A toy quadcopter of 100 g carries one of these outside each propeller, to fend off walls. Datum: the rotor's axis at the body's seam, z up, x outward along the arm.

Requirements:
- It sits in an arc-shaped seat at z 3.6 mm: 4.9 mm wide, radius 8 mm about x 4, over ±98 degrees. Holes of 2.1 mm lie at (2.9, ±7.9), and one 2 mm screw enters at x 12.
- The propeller sweeps a radius of 68.5 mm; its lowest edges pass at z 16.5, its tips near z 21.
- A wall touched at 0.8 m/s brings 32 mJ; no part may then reach the blades.
- Nothing may stand more than 105 mm from the axis.
- Children handle it, so no sharp ends; a parent replaces it with a screwdriver.
- 800,000 are needed a year.

The guard has to bend without breaking, so it is moulded in polypropylene. A 2.9 mm rod runs over 104 degrees at 85.5 mm radius, level with the blades and 15.5 mm clear of their tips. It ends in 5.8 mm balls, which leave no sharp ends.

Three spokes carry it. They run level with their tops at z 7.6, nearly 9 mm under the blades, and turn up only at the edge of the blades' circle. A knock at the ring tries to lift them, so each is a T: in the middle one a flange 3.6 × 1.4 mm on a keel 1.3 mm wide, in the outer two a flange 5.4 × 1.4 mm on a keel 2 mm wide. The keels are 4.4 mm deep near the root and 3.2 mm at the bend.

The root is a solid arc that fills the seat. Two pegs stop it turning, so one screw is enough.

The outer spokes are wider for the sake of the end balls. By estimate, three spokes of the middle one's size take 48 mJ at mid-ring, but only 26 mJ on an end ball. That falls 6 mJ short of the 32 mJ there, so a knock on a ball could drive the guard into the blades. Half as wide again, the outer spokes take 26 × 1.5 = 39 mJ at the same bend, or 26 / (0.2 + 0.8 / 1.5) = 35 mJ if a fifth of the bend lies in the root and ring, which are no stiffer. At mid-ring the guard takes no less than the 48 mJ. The width adds about 0.7 g to each guard. Even if those 2.8 g come on top of the craft's 100 g, a knock brings 33 mJ, still under the 35 mJ.

At the root only the flanges are wider, above z 6.2, so the arc below them still fits the seat. They start inside the arc, which leaves no step at its edge.

The part in build123d (millimetres):

```python
"""Guard."""

import math
from functools import cache
from build123d import *

ROTOR_U = 106
DRAFT, FINE_DRAFT = 1.0, 0.6
GUARD_R, GUARD_Z, GUARD_ARC, ROD_D, BALL_D = 85.5, 21.5, 52, 2.9, 5.8
BAND_U, BAND_R, BAND_W, BAND_ARC, LEDGE_Z, BAND_T = 110, 8, 4.6, 98, 3.6, 4
SPOKE_U, SPOKE_W, SPOKE_T, SPOKE_KNEE, SPOKE_BEND_R, SPOKE_BLEND = 103.3, 3.6, 1.4, 77.5, 15, 1.2
SPOKE_ROOT, KEEL_W, KEEL_DEPTH = 18, 1.3, (4.4, 3.2)  # the keel's depth at the root and at the knee
OUTER_W, OUTER_KEEL_W = 5.4, 2  # the two outer spokes are half as wide again, for a knock on an end ball
GUARD_SCREW_U = BAND_U + BAND_R
PEG_D, PEG_L = 1.9, 2.2
GUARD_SCREW = (2, 10)


def tan(degrees):
    return math.tan(math.radians(degrees))


def polar(r, degrees, u=0):
    return u + r * math.cos(math.radians(degrees)), r * math.sin(math.radians(degrees))


def post(x, y, d, root, tip, draft=DRAFT):
    """A drafted boss or core pin along z, d across at its tip."""
    wide, way = d / 2 + abs(tip - root) * tan(draft), Plane((x, y, root), (1, 0, 0), (0, 0, tip - root))
    return Solid.make_cone(wide, d / 2, abs(tip - root), way) if draft else Solid.make_cylinder(d / 2, abs(tip - root), way)


def oblong(x0, x1, y0, y1, z, r=0, grow=0):
    """A level rectangle with round corners."""
    face = Face(Wire.make_polygon([(x0 - grow, y0 - grow, z), (x1 + grow, y0 - grow, z), (x1 + grow, y1 + grow, z), (x0 - grow, y1 + grow, z)]))
    return (face.fillet_2d(r + grow, face.vertices()) if r else face).outer_wire()


def rib(x0, x1, y0, y1, root, tip, r=0, draft=DRAFT):
    """A drafted rib, pad or pocket along z, of that size at its tip."""
    return Solid.make_loft([oblong(x0, x1, y0, y1, root, r, abs(tip - root) * tan(draft)), oblong(x0, x1, y0, y1, tip, r)], True)


def slot(a, b, width):
    with BuildSketch() as shape:
        SlotCenterPoint((Vector(a) + Vector(b)) / 2, b, width)
    return shape.sketch.face()


def band(grow=0):
    """The arc by which a guard sits on its pod."""
    with BuildSketch() as shape:
        SlotArc(Edge.make_three_point_arc(*(polar(BAND_R, a, BAND_U) for a in (-BAND_ARC, 0, BAND_ARC))), BAND_W + 2 * grow)
    return shape.sketch.face()


PEGS = [polar(BAND_R, way * BAND_ARC, BAND_U) for way in (1, -1)]
SPOKE_Z = LEDGE_Z + BAND_T - SPOKE_T / 2
SPOKES = [(SPOKE_U, -45), (ROTOR_U, 0), (SPOKE_U, 45)]  # where each one's line crosses the arm's, and its angle


def spoke_place(start, angle):
    return Pos(start - ROTOR_U, 0, 0) * Rot(0, 0, angle)


def spoke_reach(start, angle, r):
    """How far along a spoke it is r from the rotor's axis."""
    along, across = polar(ROTOR_U - start, angle)
    return along + math.sqrt(r * r - across * across)


def spoke_path(start, angle):
    """Along x: level from within the band, then curving up to the ring."""
    at = lambda r, z: (spoke_reach(start, angle, r), 0, z)
    with BuildLine() as path:
        FilletPolyline((SPOKE_ROOT - 7, 0, SPOKE_Z), at(SPOKE_KNEE, SPOKE_Z), at(GUARD_R - 1.6, GUARD_Z), at(GUARD_R + 0.3, GUARD_Z), radius=(SPOKE_BEND_R, 1.8))
    return path.wire()


def spoke_keel(start, angle):
    """The rib under a spoke, deepest near the root; it runs out in the ring."""
    path, at = spoke_path(start, angle), lambda r, z: (spoke_reach(start, angle, r), 0, z)
    deep, shallow = (SPOKE_Z - SPOKE_T / 2 - depth for depth in KEEL_DEPTH)
    half = (OUTER_KEEL_W if angle else KEEL_W) / 2
    with BuildLine() as under:
        FilletPolyline((SPOKE_ROOT - 2, 0, LEDGE_Z + 0.2), (SPOKE_ROOT + 4, 0, deep), at(SPOKE_KNEE + 2.2, shallow), at(GUARD_R + 0.3, GUARD_Z - 0.5), radius=(8, SPOKE_BEND_R + 2))
    side = Face(Wire([*path.edges(), *under.edges(), *(Edge.make_line(path @ k, under.wire() @ k) for k in (0, 1))]))
    return Solid.extrude(Pos(0, -2, 0) * side, (0, 4, 0)) & rib(0, 2 * GUARD_R, -half, half, GUARD_Z + 1, deep - 0.1, draft=FINE_DRAFT)


def guard_root():
    """The band with the spokes' solid roots, blended in the corners."""
    roots = [spoke_place(start, angle) * slot((12.2, 0), (SPOKE_ROOT - 0.5, 0), SPOKE_W + 0.1) for start, angle in SPOKES]
    face = (Pos(-ROTOR_U, 0, 0) * band()).fuse(*roots).clean().face()
    off_rim = lambda p: abs(math.hypot(p.X + ROTOR_U - BAND_U, p.Y) - BAND_R - BAND_W / 2)
    return face.fillet_2d(SPOKE_BLEND, [p for p in face.vertices() if off_rim(p) < 0.01 and p.X > BAND_U - ROTOR_U])


@cache
def make_guard():
    ends = [(*polar(GUARD_R, a), GUARD_Z) for a in (-GUARD_ARC, 0, GUARD_ARC)]
    with BuildPart() as guard:
        root = Pos(0, 0, SPOKE_Z) * guard_root()
        extrude(root, SPOKE_T / 2, (0, 0, 1))
        fillet(guard.edges().group_by(Axis.Z)[-1], 0.4)
        extrude(root, SPOKE_Z - LEDGE_Z, (0, 0, -1), taper=FINE_DRAFT)
        ring = Edge.make_three_point_arc(*ends)
        with BuildSketch(Plane(ring @ 0, (0, 0, -1), ring % 0)):
            Circle(ROD_D / 2)
        sweep(path=ring)
        with Locations(ends[0], ends[2]):
            Sphere(BALL_D / 2)
        for start, angle in SPOKES:
            path = spoke_place(start, angle) * spoke_path(start, angle)
            with BuildSketch(Plane(path @ 0, polar(1, angle + 90), path % 0)):
                RectangleRounded(OUTER_W if angle else SPOKE_W, SPOKE_T, 0.6)
            sweep(path=path)
            add(spoke_place(start, angle) * spoke_keel(start, angle))
        for u, v in PEGS:
            add(post(u - ROTOR_U, v, PEG_D - 0.1, LEDGE_Z + 0.5, LEDGE_Z - PEG_L))
        add(post(GUARD_SCREW_U - ROTOR_U, 0, GUARD_SCREW[0] + 0.2, 0, 10, 0), mode=Mode.SUBTRACT)
    return guard.part


result = make_guard()
```
